A steel flange, 31 mm across, carries magnets of 31.4 mm diameter up and down an anodised 32 mm bore, 15.7 mm each way for 5 million cycles. The magnets must never rub. The flange has a groove with a 29 mm root, 2.7 mm wide, for a guide that must go on over the flange's edge in one piece. Side load is light, the bore is greased, and the temperature runs from -10 to 60 °C. Compressed air fed by a 2 mm drilling has to get past the guide from one side to the other. All diameters share the bore's axis. The gripper uses one, so 2,000 are needed a year.

Grease, light load and an anodised bore suit a plain plastic slide ring. Acetal runs well there and springs back after fitting, and the ring can be injection moulded.

- Outside it is 31.8 mm, which gives 0.1 mm of play a side. The magnets have 0.3 mm, so the ring touches first.
- Inside it is 29 mm, to sit on the groove's root. Its height of 2.5 mm leaves 0.2 mm of axial play.
- A 3 mm split lets it open over the 31 mm flange. It is also an air path: 3 mm by the 0.5 mm between flange and bore is 1.5 mm², and the 0.1 mm of play round the ring adds about 10 mm², against the drilling's 3.1 mm².
- The gate sits on one edge, opposite the split, so no gate mark touches the bore.

CAD program (build123d, mm):

```python
"""Wear ring. Guides the yoke's flange; it is sprung over the rim, and air passes its split"""

from build123d import *

GUIDE_BORE = 32
FLANGE_D = GUIDE_BORE - 1
WEAR_ID, WEAR_D, WEAR_H, WEAR_SPLIT = FLANGE_D - 2, GUIDE_BORE - 0.2, 2.5, 3


def half_section(*points):
    """Half section of a turned feature, from (diameter, z) points."""
    with BuildSketch(Plane.XZ) as section:
        with BuildLine():
            Polyline([(d / 2, z) for d, z in points], close=True)
        make_face()
    return section.sketch


def ring_section(inner_d, outer_d, z, height):
    """Half section of a ring or a groove whose lower face lies at z."""
    return half_section((inner_d, z), (outer_d, z), (outer_d, z + height), (inner_d, z + height))


with BuildPart() as ring:
    revolve(ring_section(WEAR_ID, WEAR_D, 0, WEAR_H))
    Box(WEAR_D, WEAR_SPLIT, WEAR_H, align=(Align.MIN, Align.CENTER, Align.MIN), mode=Mode.SUBTRACT)

result = ring.part
```
